Crews open this cover to reach the valves and the circuit board of an underwater robot, 60 of which are built a year. It closes a steel rim, 478 x 380 mm outside and 36 mm wide, on a soft gasket that is 3.2 mm thick when squeezed. The rim has 22 M6 threads on a rectangle of 442 x 344 mm about its centre, seven along each long side and six along each short one. At 20 m the water presses on it with 2 bar; a relief valve limits pressure from inside to 0.5 bar. Valve coil sockets stand 6 mm below its underside. It lies in dirty water, and should be light enough to lift off with one hand.

A flat sheet does the job, since the water itself presses it onto the gasket. I choose 18 mm phenolic laminate: it doesn't rust, needs no paint, and weighs about 4.4 kg. A router cuts outline and holes in one clamping.

The opening is 406 × 308 mm. With edges free to turn, the stress is about 0.42 × 0.2 × 308² / 18² = 25 MPa, well under the laminate's usual 100. Sag is the weaker point, and sets the thickness: about 1 mm if the rim holds the edge firmly, little over 3 if it doesn't. The sockets are only 6 mm away, and a soft gasket can't be relied on to hold the edge. A 14 mm sheet with its edge free would sag nearly 7 mm at 20 m, and press on them. A pressure test must show that the 18 mm lid clears the sockets.

The sheet is 470 × 372 mm, so its edge stays 4 mm inside the rim. The 22 holes are 6.6 mm. I ask whoever lists the screws for M6 x 30: with a 1 mm seal under each head, they reach nearly 8 mm into the rim, where M6 x 25 would reach less than 3. From inside, 0.5 bar pulls only 6.3 kN / 22 = 284 N on each screw.

CAD program (FreeCAD, mm):

```python
"""Lid, with its underside on z = 0 and its long side along x. The rim's centre lies at x = -65, y = 0."""

import FreeCAD as App
import Part
from FreeCAD import Vector

CLEAR = {3: 3.2, 5: 5.5, 6: 6.6, 8: 9, 10: 11, 12: 13.5}
BODY_Y = 190
BOX_REAR = -300
LAND = 4
RIM_FRONT, RIM_W = 174, 36
LID_T = 18  # 14 could sag onto the coil sockets at 20 m
LID_SCREWS_X = 7
LID_SCREWS_Y = 6
RIM_X, RIM_L = (BOX_REAR - LAND + RIM_FRONT) / 2, RIM_FRONT - BOX_REAR + LAND
LID_HOLES = [(RIM_X + (RIM_L - RIM_W) * (i / (LID_SCREWS_X - 1) - 0.5), (2 * BODY_Y - RIM_W) * (j / (LID_SCREWS_Y - 1) - 0.5))
             for i in range(LID_SCREWS_X) for j in range(LID_SCREWS_Y) if i in (0, LID_SCREWS_X - 1) or j in (0, LID_SCREWS_Y - 1)]

lid = Part.makeBox(RIM_L - 2 * LAND, 2 * (BODY_Y - LAND), LID_T,
                   Vector(RIM_X - RIM_L / 2 + LAND, -(BODY_Y - LAND), 0))
lid = lid.makeFillet(4, [e for e in lid.Edges if abs(e.Length - LID_T) < 1e-6])
lid = lid.cut([Part.makeCylinder(CLEAR[6] / 2, LID_T + 2, Vector(x, y, -1)) for x, y in LID_HOLES])

result = lid
Part.show(result)
```
